One person lifts and carries a folding workbench of about 15.4 kg by a steel bar between its legs. The bar needs a pad that is kind to the hand and shows where to take hold.

- The bar is a tube, 35 mm high and 15 mm deep with 1.5 mm walls. Its corners are rounded by 2.5 mm, so the front face is flat over 30 mm of its height. The pad sits on its front face.
- The front wall has two 4 mm holes, 40 mm to either side of the middle at half height. Opposite each, the back wall has a 9 mm opening for a screwdriver.
- Nothing may show or catch the hand on the front.
- It sees sweat, dust and garage damp.
- 50,000 are needed a year.

The openings behind the bar let screws come from the back, so the front stays whole. The grip is an oval of 110 x 30 mm, 13 mm high, moulded in PP, which damp and sweat do not harm.

The oval is as wide as the bar's flat, and the hollow is 24 mm wide, so that the whole rim lies on the flat. Each long side of a 34 mm oval would overhang the flat by 2 mm, and its edge would stand 1 mm off the rounded corner, where it could catch the hand.

It is a shell with 3 mm side walls, open toward the bar, so that it cools evenly and the core draws straight out. The sides have 3 degrees of draft, and the upper edge is rounded by 8 mm for the palm. Four shallow dishes at 19 mm pitch, 1.8 mm deep, seat the fingers. The roof under them is still 2 mm thick.

Two bosses stand at 40 mm from the middle. Their blind holes, about 2.7 mm wide and 10 mm deep, take 3.5 x 9.5 tapping screws, of which 8 mm reach past the bar's wall.

CAD program (FreeCAD, mm):

```python
"""Oval grip."""

import math

import FreeCAD as App
import Part
from FreeCAD import Vector

SIDES = (-1, 1)
OVAL_SCREW_X = 40
OVAL_PILOT = 2.7
OVAL_L, OVAL_W, OVAL_H = 110, 30, 13  # as wide as the flat of the bar's face


def oval(length, width, height, fillet):
    """A slot shape with 3 degrees of draft and a rounded top."""
    x = (length - width) / 2
    r1 = width / 2
    r2 = r1 - height * math.tan(math.radians(3))
    section = Part.makePolygon([
        Vector(-x, -r1, 0),
        Vector(-x, r1, 0),
        Vector(-x, r2, height),
        Vector(-x, -r2, height),
        Vector(-x, -r1, 0),
    ])
    middle = Part.Face(section).extrude(Vector(2 * x, 0, 0))
    ends = []
    for s in SIDES:
        center = Vector(s * x, 0, 0)
        end = Part.makeCone(r1, r2, height, center, Vector(0, 0, 1), 180)
        end.rotate(center, Vector(0, 0, 1), -90 * s)
        ends.append(end)
    body = middle.multiFuse(ends).removeSplitter()
    top = [e for e in body.Edges if e.CenterOfMass.z > height - 0.01]
    return body.makeFillet(fillet, top)


wall = 3
hollow = oval(OVAL_L - 2 * wall, OVAL_W - 2 * wall, OVAL_H - wall - 0.8, 5)

screws = [Vector(s * OVAL_SCREW_X, 0, 0) for s in SIDES]
bosses = [Part.makeCone(3.6, 3.8, OVAL_H - wall, p) for p in screws]
pilots = [
    Part.makeCone(OVAL_PILOT / 2 + 0.05, OVAL_PILOT / 2 - 0.05, OVAL_H - wall, p)
    for p in screws
]

dimples = [
    Part.makeSphere(26, Vector((i - 1.5) * 19, 0, OVAL_H + 26 - 1.8), Vector(0, -1, 0))
    for i in range(4)
]

grip = oval(OVAL_L, OVAL_W, OVAL_H, 8).cut(hollow)
grip = grip.multiFuse(bosses)
grip = grip.cut(pilots)
grip = grip.cut(dimples)

result = grip
Part.show(result)
```
